A gear on the gearbox's countershaft must not creep along its shaft. Something has to fill the gap between the gear's hub and the ball bearing at the shaft's end. There is one such gap at each end.

From the hub's face outward: the shaft is 34.98 mm in diameter for 11 mm, then steps down to the bearing's 30 mm seat. The bearing's inner ring starts at 12 mm and is 39.7 mm across at its face; its cage and outer ring mustn't be touched. The hub is at least 56 mm across. Its keyway is open at this face, 10 mm wide and reaching 20.8 mm from the axis.

The teeth are straight and give no steady thrust. Oil bath; turns with the shaft. Ten a year.

The two ends want different diameters, so this is a ring with a step, turned from C45 bar in minutes.

At the gear it is 44 mm across. The keyway's outer corners lie √(20.8² + 5²) = 21.4 mm from the axis, and after its 0.5 mm chamfer the ring still reaches 21.5 mm. So it just covers the keyway, and beside it bears on the hub over a band 3.4 mm wide.

At the bearing it steps down to 39 mm for the last 4 mm, so that it meets only the inner ring. With the chamfers off, a band 0.9 mm wide touches. That is narrow, but the straight teeth don't push on it.

The length is 12 mm, 1 mm more than the shaft's thick part, so the ring, not the shaft's shoulder, meets the bearing. The 35.2 mm bore slides over the shaft with 0.22 mm of play; the ring needn't be centred closely.

The part in CadQuery (millimetres):

```python
"""Gear spacer. z points outward along the shaft: the hub's face lies at z = 104, the bearing's at z = 116."""

import cadquery as cq

LEAD_IN = 0.5
GEAR_SPACER = (104, [(44, 112), (39, 116)], [(35.2, 116)])

start, [(hub_d, shoulder), (bearing_d, end)], [(bore_d, _)] = GEAR_SPACER
hub_r, bearing_r, bore_r = hub_d / 2, bearing_d / 2, bore_d / 2

# Corners (r, z). Edges that a tool meets from either end get a lead-in.
corners = [
    (hub_r - LEAD_IN, start),
    (hub_r, start + LEAD_IN),
    (hub_r, shoulder - LEAD_IN),
    (hub_r - LEAD_IN, shoulder),
    (bearing_r, shoulder),
    (bearing_r, end - LEAD_IN),
    (bearing_r - LEAD_IN, end),
    (bore_r + LEAD_IN, end),
    (bore_r, end - LEAD_IN),
    (bore_r, start + LEAD_IN),
    (bore_r + LEAD_IN, start),
]

result = cq.Workplane("XZ").polyline(corners).close().revolve(360, (0, 0), (0, 1))
```
